This shaft carries the rotor of a small motor inside a sealed robot joint and turns the wave generator of its strain wave gear. Positions run along the axis from the rear face of the front bearing, positive toward the gear.

- Two 6803 bearings (bore 17, width 5) at 0 to 5 and −19.5 to −14.5; inner rings are 19.9 mm outside, outer rings 20.4 mm inside
- Grease seal for a 17 mm shaft at 6 to 9
- Wave generator at 9.5 to 15.5: bore 14 mm, with a flat 6.23 mm from the axis
- Rotor, bore 20 mm, at −14 to −3
- Encoder disc, bore 14 mm, at −23.7 to −21.5, with its front face located by the shaft
- An 8 mm spindle passes through the whole length at another speed
- 1.4 N m peak, 3,100 rpm, and 93 N of thrust toward the encoder
- Dry and greased; 320 a year

Five parts have to run true on one axis, so the shaft is turned from tempered 42CrMo4 bar and both bearing seats are ground in one setting. They measure 17.01 mm, a light press in the inner rings.

The front seat runs on for 9.5 mm. The grease seal rides on the same ground surface, and its end stops the wave generator. Behind the bearing a 19.6 mm shoulder touches the inner ring only. A 23 mm collar stops the rotor, which is bonded on a 19.94 mm seat. The end of that seat passes the 93 N thrust to the rear bearing. Diameters step down toward the rear, so rotor, bearing and disc all go on from that end.

The 9 mm bore leaves 0.5 mm round the spindle. The flat lies 6.2 mm from the axis, with 1.7 mm of wall under it. Even if that end were round and only 12.4 mm across, torsion would be 1,400 × 6.2 / 1,680 = 5 MPa.

The model, in FreeCAD:

```python
"""Motor shaft. z points toward the gear; z = 0 is the front face of the front bearing, so the brief's positions are z + 5."""

import FreeCAD as App
import Part
from FreeCAD import Vector

SLIP = 0.04
PRESS = 0.01
LEAD_IN = 0.4
Z_WALL = (-5, 4)
WAVE_HUB_L = 6
BEARING_BORE = 17
ROTOR_BORE = 20
Z_ROTOR = (-19, -8)
SHAFT_END_D, SHAFT_FLAT, SHAFT_BORE, Z_SHAFT = 14, 6.2, 9, (-28, 10.5)
Z_PLATE = -26
Z_HUB = -19.5
SHAFT_WAIST_D, SHAFT_COLLAR_D, SHAFT_COLLAR_H = 19.6, 23, 1.5


def turned(profile):
    """The half section of a turned piece from (diameter, z) or (diameter, z, chamfer) corners, as (radius, z)."""
    points, out = [Vector(p[0] / 2, p[1], 0) for p in profile], []
    for k, corner in enumerate(profile):
        ends = (points[k - 1], points[(k + 1) % len(points)]) if len(corner) > 2 else ()
        out += [points[k] + (e - points[k]).normalize() * corner[2] for e in ends] or [points[k]]
    return [(round(p.x, 4), round(p.y, 4)) for p in out]


def spun(profile):
    """That half section, revolved about z."""
    points = [Vector(r, 0, z) for r, z in turned(profile)]
    face = Part.Face(Part.makePolygon(points + points[:1]))
    return face.revolve(Vector(0, 0, 0), Vector(0, 0, 1), 360)


SEAT_D, Z_WAVE, Z_MOTOR_RING, Z_COLLAR = BEARING_BORE + PRESS, Z_SHAFT[1] - WAVE_HUB_L, Z_PLATE - 0.5, Z_ROTOR[1] + SHAFT_COLLAR_H
MOTOR_SHAFT = [(SHAFT_BORE, Z_SHAFT[1]), (SHAFT_END_D - SLIP, Z_SHAFT[1], LEAD_IN), (SHAFT_END_D - SLIP, Z_WAVE), (SEAT_D, Z_WAVE, LEAD_IN), (SEAT_D, Z_WALL[0]),
               (SHAFT_WAIST_D, Z_WALL[0]),
               (SHAFT_WAIST_D, Z_COLLAR), (SHAFT_COLLAR_D, Z_COLLAR), (SHAFT_COLLAR_D, Z_ROTOR[1]), (ROTOR_BORE - 0.06, Z_ROTOR[1]),
               (ROTOR_BORE - 0.06, Z_HUB, 0.3), (SEAT_D, Z_HUB), (SEAT_D, Z_MOTOR_RING, LEAD_IN),
               (SHAFT_END_D - SLIP, Z_MOTOR_RING), (SHAFT_END_D - SLIP, Z_SHAFT[0], 0.3), (SHAFT_BORE, Z_SHAFT[0])]

shaft = spun(MOTOR_SHAFT)
flat = Part.makeBox(SHAFT_END_D - SHAFT_FLAT, SHAFT_END_D, Z_SHAFT[1] - Z_WAVE, Vector(SHAFT_FLAT, -SHAFT_END_D / 2, Z_WAVE))
shaft = shaft.cut(flat).removeSplitter()

result = shaft
Part.show(result)
```
